Sixty manipulators a year need a brake disc that turns with the forearm. Its seat is the underside of a steel flange, 136 mm in diameter, with six M6 threads on a radius of 55 and a 90 mm hub passing down through the middle. Below that seat, measured from it, a fixed sleeve of 140 mm ends at 8 mm. The caliper squeezes at a radius of 145. Its fixed lining, 28 × 24, stands 0.5 mm above the seat's level. The moving one, 28 in diameter, rests 7.5 mm below it and presses with up to 2.5 kN. The caliper doesn't float. Its spacer stands 169 mm from the axis. Friction is 0.4, and the brake holds a parked arm, with hardly any slipping.

The torque is at most 2 × 0.4 × 2.5 kN × 0.145 m = 290 N m, since the force that bends the disc up to the fixed lining doesn't press on that lining. That puts 0.88 kN on each of the six screws, and the friction itself, 2 kN at one side of the disc, adds up to 0.33 kN. Even 1.2 kN across an M6 screw is little, so the clearances decide the shape.

The disc is 6 mm S355, laser-cut and zinc plated. Parking makes little heat, so plain steel will do. At 330 across it covers the linings' track, which ends at radius 159, and stays 4 mm inside the spacer. Its underside runs 2 mm above the sleeve, so the screws are countersunk from below. The bore of 91 passes the hub.

As the caliper is fixed, the disc has to give 0.5 mm until it meets the upper lining. Six curved slots, 36 wide on a radius of 104, leave narrow spokes that bend more easily and also save weight. The slots end at radius 122, more than 8 mm inside the track.

The model, in build123d:

```python
"""Elbow disc, drawn upside down: z = 0 lies against the flange's seat, and the countersinks open upward."""

import math
from build123d import *

def sin(a):
    return math.sin(math.radians(a))


def cos(a):
    return math.cos(math.radians(a))


def circle_of(count, radius, start=0):
    return [(radius * cos(start + 360 * k / count), radius * sin(start + 360 * k / count)) for k in range(count)]


CLEAR = {4: 4.5, 5: 5.5, 6: 6.6, 8: 9, 10: 11, 12: 13.5, 16: 17.5, 20: 24}  # holes for screws
DISC_T = 6
ELBOW_SEAL = (90, 125, 12)
ELBOW_DISC_D, ELBOW_DISC_SCREWS = 330, circle_of(6, 55, 30)


def rounds(d, points=((0, 0),), mode=Mode.ADD):
    with Locations(*points):
        Circle(d / 2, mode=mode)


def holes(d, points=((0, 0),)):
    rounds(d, points, Mode.SUBTRACT)


def kidney_slots(count, radius, width, span, start=0):
    for k in range(count):
        middle = start + 360 * k / count
        SlotArc(Edge.make_circle(radius, start_angle=middle - span / 2, end_angle=middle + span / 2), width, mode=Mode.SUBTRACT)


def countersinks(d, points, top):
    """For ISO 10642 heads."""
    with Locations(*[(x, y, top) for x, y in points]):
        CounterSinkHole(CLEAR[d] / 2, 1.12 * d, counter_sink_angle=90)


with BuildPart() as piece:
    with BuildSketch():
        Circle(ELBOW_DISC_D / 2)
        holes(ELBOW_SEAL[0] + 1)
        kidney_slots(6, 104, 36, 28)
    extrude(amount=DISC_T)
    countersinks(6, ELBOW_DISC_SCREWS, DISC_T)

result = piece.part
```
